On a pallet wrapper, a feeler wheel runs along the load at the end of a welded steel arm and steers the front bogie. This is the arm's first piece. It starts square on a vertical steel flange and runs out level. Its axis ends 447 mm from the flange, where the next piece, a 40 mm square tube, carries on level but turned by 52 degrees. When the load's corner frees the wheel, a spring swings the arm back against a buffer that meets its side 247 mm from the flange. The blow bends it there with about 500 N m. The outer parts also twist it slightly. 300 a year are needed, for indoor use.

Bending from the side, dead weight from above and some twist all call for a closed section. Square tube also gives the buffer a flat face, and the flange and the next piece an easy weld.

I take 40 x 40 x 3 mm S235 tube, the same outside as its neighbour, so that the walls meet all round. Its section modulus is about 4.8 cm3, so the blow causes 500 / 4.8 = 104 MPa, well under 235.

The saw does all the shaping. One end is square, for the flange. The other is mitred at 26 degrees, half the turn, so that both tubes show the same cut face. The axis measures 447 mm; the long side is about 457 and the short one 437 mm. One bent tube would need no weld here, but it would need a bending tool.

CAD program (CadQuery, mm):

```python
"""Arm root. Along z, with y up; an angle moves the cut along z by its tangent times x (in plan) or y (in side view)."""

import math
import cadquery as cq

BOX_HALF = 35
ARM_TUBE, ARM_ELBOW, ARM_TURN = (40, 3, 5), 490, 52
ARM_FLANGE_T = 8


def tan(a):
    return math.tan(math.radians(a))


def bar(size, length, radius):
    """A square bar along z, with rounded corners."""
    return cq.Workplane("XY").rect(size, size).extrude(length).edges("|Z").fillet(radius)


length = ARM_ELBOW - BOX_HALF - ARM_FLANGE_T
side, wall, radius = ARM_TUBE
tube = bar(side, length + side, radius).cut(bar(side - 2 * wall, length + side, radius - wall))

rise = side * tan(ARM_TURN / 2)
mitre = (
    cq.Workplane("XZ")
    .polyline([
        (-side, length + rise),
        (side, length - rise),
        (side, length + 2 * side),
        (-side, length + 2 * side),
    ])
    .close()
    .extrude(side, both=True)
)

result = tube.cut(mitre)
```
